- Lower half of the link between a robot's elbow and its rolling forearm. The upper half meets it on the plane z = 0, through both axes. 200 a year.
- Datum: elbow pitch axis at x = 0; x runs along the forearm.
- Straddles the elbow's round nose, 55 mm wide, radius 26.5, which turns ±90°.
- The pitch shaft drives through a steel lever on each side: inner face at y = ±28, 4 mm thick, 12 wide, x −16 to 27, with an 18 mm hub. Together they bring 14.5 N m steadily, 40 N m at peak.
- Roll unit: a 21 mm bearing at x 41 to 46, and a 29 mm round plate at x 65 to 70. Each takes about 500 N. The plate's tail, at x 57.5 to 70, carries the servo and reaches down to z −20.5. It rests on this half, held by an M3 countersunk screw from below at x 63.75, y 27.5, and brings the roll torque: 7.6 N m steadily, 18.6 N m at peak.
- Its servo fills x 28.5 to 57.5, y 12 to 37, down to z −21.6.
- An encoder reader sits under the roll axis at x 54, its back at z −13.6.
- Two cables, 3.6 and 1.8 mm, leave the pitch shaft on the −y side and enter the roll shaft from behind.
- The forearm begins at x 79.8.

The lever pockets must hold 20 N m each without play, and that sets how this half is made. It is sintered in PA12 with 2 mm walls at the sides and underneath, 1.6 mm facing the elbow's nose, of which the servo's pocket leaves 1 mm, and 1.5 mm at the front, then its seats are milled. Pockets and bearing seats are 0.04 mm undersize over both halves, so closing the fork pinches levers and bearings.

The cheeks are 11 mm thick, from y 28 to 39, which leaves material outside the 4.3 mm pockets. They clear the elbow by 0.5 mm at the sides, and the wall ahead of its nose by 0.8 mm.

Nine tapping screws enter from below, so this half has all the head pockets. Eight have washers to spread the load on the nylon. Most screws stand close to the roll bearings or beyond the levers' ends, where the halves are forced apart.

Inside are half seats for bearing and plate, a pad under the plate's tail with a countersunk hole for its screw, a pocket for the servo and a ledge for the reader. A channel in the −y cheek leads the cables forward. A 38 mm neck ends at x 79, 0.8 mm short of the forearm.

The model, in CadQuery:

```python
"""Fork bottom."""

import math
import cadquery as cq

GAP = 0.2
LINK_W = 55
LINK_H = 53
FORK_W, FORK_L, NECK_D, NECK_END, CAP_D = 78, 71.5, 38, 79, 22
SWING_GAP, CHEEK_GAP = 0.8, 0.5
SERVO_L, SERVO_W, SERVO_H, SERVO_NOSE = 45, 24.8, 29, 9.8  # bus servo
MODULE = 0.8
SHIFT = 0.4
GEAR_W = 6.5
GEAR_GAP = 0.5
PINION_TEETH = 14
ROLL_TEETH = 56
GEAR_ROOM = GEAR_W + 2 * GEAR_GAP
GEAR_PLATE_T = GEAR_ROOM + 5
BEARINGS = {"6801": (12, 21, 5), "6802": (15, 24, 5)}  # bore, outside, width
SHAFT_BORE = 7.5
LEVER_X, LEVER_W, LEVER_HUB, LEVER_T = (-16, 27), 12, 18, 4
LEVER_POCKET_X, LEVER_POCKET_T = (LEVER_X[0] - GAP, LEVER_X[1] + GAP), LEVER_T + 0.3
ROLL_SERVO_AT, ROLL_SEAT, ROLL_RING = (57.5, 24.5), 41, 54
RING_D = 20
READER = (12, 5, 3)
READER_GAP = 0.6
READER_R = RING_D / 2 + READER_GAP + READER[2]  # from the axis to a reader's back
SCREW_D = 2.9
LOADED = (4, 7.4)  # seat, head pocket
DEEP = (7.5, 2 * SCREW_D + 0.2)
FORK_SCREWS = [(43.5, -15.6, LOADED), (35, 7.2, LOADED), (42, -28, LOADED), (64, -30, LOADED), (20, 35.2, DEEP),
               (75, -14, LOADED), (75, 14, LOADED), (-21, -33.5, LOADED), (-21, 33.5, LOADED)]
CLEARANCE = {3: 3.4}
SINK = 2.24  # head of an ISO 10642 screw, in diameters
ELBOW_CHEEK = LINK_W / 2 + CHEEK_GAP
ANCHOR_PAD = 6
PLATE_HALF = SERVO_W / 2 + 0.4
NOSE_D = 29
READER_Z = -READER_R
PINCH = -0.04
END_ROOM = 0.15


def span(half):
    return -half, half


def block(x, y, z):
    """A box between pairs of coordinates."""
    size = [abs(b - a) for a, b in (x, y, z)]
    return cq.Workplane("XY").box(*size, centered=False).translate((min(x), min(y), min(z)))


def rod(x, d, length):
    """A cylinder along the roll axis from x."""
    return cq.Workplane("YZ", origin=(x, 0, 0)).circle(d / 2).extrude(length)


w, h, back = FORK_W / 2, LINK_H / 2, LINK_H / 2 + SWING_GAP
face, servo_y = ROLL_SERVO_AT
floor, front = face + GEAR_ROOM, face + GEAR_PLATE_T

# A bar with a round nose about the pitch axis
fork = (
    cq.Workplane("XZ")
    .moveTo(0, h)
    .lineTo(FORK_L, h)
    .lineTo(FORK_L, -h)
    .lineTo(0, -h)
    .threePointArc((-h, 0), (0, h))
    .close()
    .extrude(w, both=True)
    .edges(">X or >Y or <Y")
    .fillet(3)
)
fork = fork.cut(block((-h - 1, back), span(ELBOW_CHEEK), span(h + 1)))
for y in span(w):  # the seam of a round cap on each cheek
    seam = cq.Workplane("XZ", origin=(0, y, 0)).circle(CAP_D / 2).circle(CAP_D / 2 - 0.8).extrude(0.4, both=True)
    fork = fork.cut(seam)
fork = fork.union(rod(FORK_L - 1, NECK_D, NECK_END - FORK_L + 1))
fork = fork.cut(block((back + 1.6, front), span(w - 2), span(h - 2)))
fork = fork.union(block((ROLL_SEAT - 1.5, ROLL_SEAT + 6.5), (-18, servo_y - SERVO_W / 2), span(h - 1)))
fork = fork.union(block((floor, front), (-20, 6), span(h - 1)))
fork = fork.union(block((ROLL_RING - 4, ROLL_RING + 2.5), span(6), (1 - h, READER_Z)))
for x, y, (seat, head_pocket) in FORK_SCREWS:
    if back < x < FORK_L:
        post = cq.Workplane("XY", origin=(x, y, 0)).circle(head_pocket / 2 + 1.1).extrude(h - 1, both=True)
        fork = fork.union(post)
for x, y, (seat, head_pocket) in FORK_SCREWS:
    if x > FORK_L:  # the washers' pockets open to the neck's end
        fork = fork.cut(block((x, NECK_END), (y - 3, y + 3), (-h, -seat)))

# Room for the roll stage. The shell grips the plate's nose, and takes the joint's torque on a pad at its tail.
end = h - ANCHOR_PAD
tail_y = servo_y + PLATE_HALF
room = (
    cq.Workplane("YZ", origin=(face, 0, 0))
    .polyline([(0, -7), (22, -end), (tail_y, -end), (tail_y, 8), (0, 8)])
    .close()
    .offset2D(GAP, "intersection")
    .extrude(GEAR_PLATE_T)
    .union(rod(face, NOSE_D + 2 * GAP, GEAR_PLATE_T))
)
room = room.edges(cq.selectors.NearestToPointSelector((face + GEAR_PLATE_T / 2, 8, -12))).fillet(5.5 - GAP)
room = room.edges("|X and <Z").fillet(2 + GAP)
room = room.cut(block((face - 1, front + 1), (-NOSE_D, 3), span(NOSE_D)))
room = room.union(rod(face, NOSE_D + PINCH, GEAR_PLATE_T))
fork = fork.cut(room)

bore, outside, _ = BEARINGS["6802"]
gear_tip = MODULE * (ROLL_TEETH + 2 - 2 * SHIFT)
fork = fork.cut(rod(face, gear_tip + 0.8, GEAR_ROOM))
fork = fork.cut(rod(front, outside - 2.5, 0.5))
fork = fork.cut(rod(front, bore + 3, 10))

# Servo pocket
centres = MODULE * (PINION_TEETH + ROLL_TEETH) / 2  # distance from the servo's pinion to the wheel
servo_z = math.sqrt(centres**2 - servo_y**2) + SERVO_NOSE - SERVO_L / 2
half_l, half_w = SERVO_L / 2 + GAP, SERVO_W / 2 + GAP
fork = fork.cut(
    block((face - SERVO_H - GAP, face), (servo_y - half_w, servo_y + half_w), (servo_z - half_l, servo_z + half_l))
)

# Pad at the plate's tail, with a countersunk screw from the skin
fork = fork.union(block((face + 0.5, front + 0.5), (23, 32), (-end - ANCHOR_PAD + 1.6, -end)))
fork = (
    fork.faces("<Z")
    .workplane(origin=(face + GEAR_PLATE_T / 2, 27.5, -h))
    .cskHole(CLEARANCE[3], SINK * 3, 90, depth=ANCHOR_PAD)
)

# A bearing seat with shoulders that clear the inner ring
_, outside, width = BEARINGS["6801"]
fork = fork.cut(rod(ROLL_SEAT - END_ROOM, outside + PINCH, width + 2 * END_ROOM))
fork = fork.cut(rod(ROLL_SEAT - 1.5, outside - 2.5, width + 3))

# A pocket in each cheek, milled to pinch the lever's flats; on -y the cables leave the shaft and run forward.
for s in (-1, 1):
    fork = fork.cut(
        block(LEVER_POCKET_X, (s * ELBOW_CHEEK, s * (ELBOW_CHEEK + LEVER_POCKET_T)), span((LEVER_W + PINCH) / 2))
    )
    hub = cq.Workplane("XZ", origin=(0, s * ELBOW_CHEEK, 0)).circle(LEVER_HUB / 2 + GAP).extrude(-s * LEVER_POCKET_T)
    fork = fork.cut(hub)
fork = fork.cut(block((-SHAFT_BORE / 2, 12), (-w + 1.4, -ELBOW_CHEEK - LEVER_T), span(SHAFT_BORE / 2)))
fork = fork.cut(block((0, 34), (-w + 1.4, -w + 5.4), span(SHAFT_BORE / 2)))
# room for the cables' bend
fork = fork.cut(block((LEVER_X[1] - 3, back + 2), (3 - w, -ELBOW_CHEEK - LEVER_T), span(SHAFT_BORE / 2)))

# The bottom half, with its screw holes
half = fork.cut(block((-h - 1, NECK_END + 1), span(w + 1), (0, h + 1)))
spigot = SCREW_D + 1.4
for x, y, (seat, head_pocket) in FORK_SCREWS:
    spot = cq.Workplane("XY", origin=(x, y, 0))
    half = half.cut(spot.circle((SCREW_D + 0.4) / 2).extrude(-seat))
    half = half.cut(spot.circle(spigot / 2 + GAP).extrude(-1.7))
    half = half.cut(spot.workplane(offset=-seat).circle(head_pocket / 2).extrude(-LINK_H))

result = half
```
